Between a slotted base and a pneumatic turning drive sits this plate, which carries the drive and slides with it during setting. The base offers a land 79.8 mm wide, with ledges 4.3 mm lower on both sides, 92 mm over all. Two M5 × 16 clamp screws enter from above, 53 mm apart and 31 mm in front of the turning axis, into nuts whose shoulders lie 8.5 mm below the land. The drive has a flat underside and reaches 25 mm in front of the axis. It has two M5 threads 60 mm apart, the axis midway, each behind a 9 mm bore 2 mm deep for a centring sleeve 3.8 mm long. The shaft end stands 1.1 mm out of the underside, within 8.1 mm of the axis. M5 heads are 8.5 mm wide and 5 mm high. The plate passes on 2.7 N m. 200 are needed yearly.

Two sets of M5 screws pass through in opposite directions, and neither may stand proud. That settles the thickness: 10.5 mm, with heads sunk 5.3 mm, which leaves 5.2 mm of steel under the clamp heads and 3.2 mm between the drive screws' heads and the centring seats. I mill it from C45 flat bar in two set-ups and nickel plate it.

The underside is a channel 80 mm wide between lips 3.8 mm deep. They guide on the land with 0.1 mm a side and stay 0.5 mm off the ledges. On top, two 9 mm seats, 2 mm deep, take the centring sleeves, so the screws only clamp. A recess 20 mm across and 2.5 mm deep clears the shaft end.

The plate is 92 × 50 mm and runs 38 mm forward of the axis. The clamp heads' counterbores then clear the drive's front by 0.85 mm, and a key reaches them from above.

CAD program (CadQuery, mm):

```python
"""Adapter plate."""

import cadquery as cq

CLEAR = {2.5: 2.9, 3: 3.4, 4: 4.5, 5: 5.5}
EDGE = 0.4  # chamfer on plates and mouths
LEAD = 0.3  # lead-in of small fits
PLATE_L = 92
PLATE_CORNER = 1
CLAMP_X, CLAMP_Y = 26.5, -31
ADAPTER_FRONT, ADAPTER_REAR, ADAPTER_T = -38, 12, 10.5
LIP_H, CHANNEL_W = 3.8, 80
M5_SINK_D, M5_SINK = 9.5, 5.3
SHAFT_ROOM_D, SHAFT_ROOM = 20, 2.5
CENTRING_D = 9
CENTRING_SEAT = 2
MOUNT_X = 30


def pair(x):
    return [-x, x]


clamp_points = [(x, CLAMP_Y) for x in pair(CLAMP_X)]
mount_points = [(x, 0) for x in pair(MOUNT_X)]

adapter = (
    cq.Workplane("XY", origin=(0, 0, -LIP_H))
    .center(0, (ADAPTER_FRONT + ADAPTER_REAR) / 2)
    .rect(PLATE_L, ADAPTER_REAR - ADAPTER_FRONT)
    .extrude(LIP_H + ADAPTER_T)
    .edges("|Z")
    .chamfer(PLATE_CORNER)
    .faces(">Z")
    .edges()
    .chamfer(EDGE)
)

channel = cq.Workplane("XY").rect(CHANNEL_W, 2 * PLATE_L).extrude(-LIP_H)
adapter = adapter.cut(channel)

# clamp screws
adapter = (
    adapter.faces(">Z")
    .workplane(origin=(0, 0, ADAPTER_T))
    .pushPoints(clamp_points)
    .cboreHole(CLEAR[5], M5_SINK_D, M5_SINK)
    .faces(">Z")
    .edges("%CIRCLE")
    .chamfer(EDGE)
)

# mounting screws: centring seats on top, head sinks in the channel
adapter = (
    adapter.faces(">Z")
    .workplane(origin=(0, 0, ADAPTER_T))
    .pushPoints(mount_points)
    .cboreHole(CLEAR[5], CENTRING_D, CENTRING_SEAT)
    .faces(">Z")
    .edges("%CIRCLE")
    .edges(cq.selectors.RadiusNthSelector(0))
    .chamfer(LEAD)
)
sinks = cq.Workplane("XY").pushPoints(mount_points).circle(M5_SINK_D / 2).extrude(M5_SINK)
adapter = adapter.cut(sinks)

# room for the shaft
adapter = (
    adapter.faces(">Z")
    .workplane(origin=(0, 0, ADAPTER_T))
    .circle(SHAFT_ROOM_D / 2)
    .cutBlind(-SHAFT_ROOM)
)

result = adapter
```
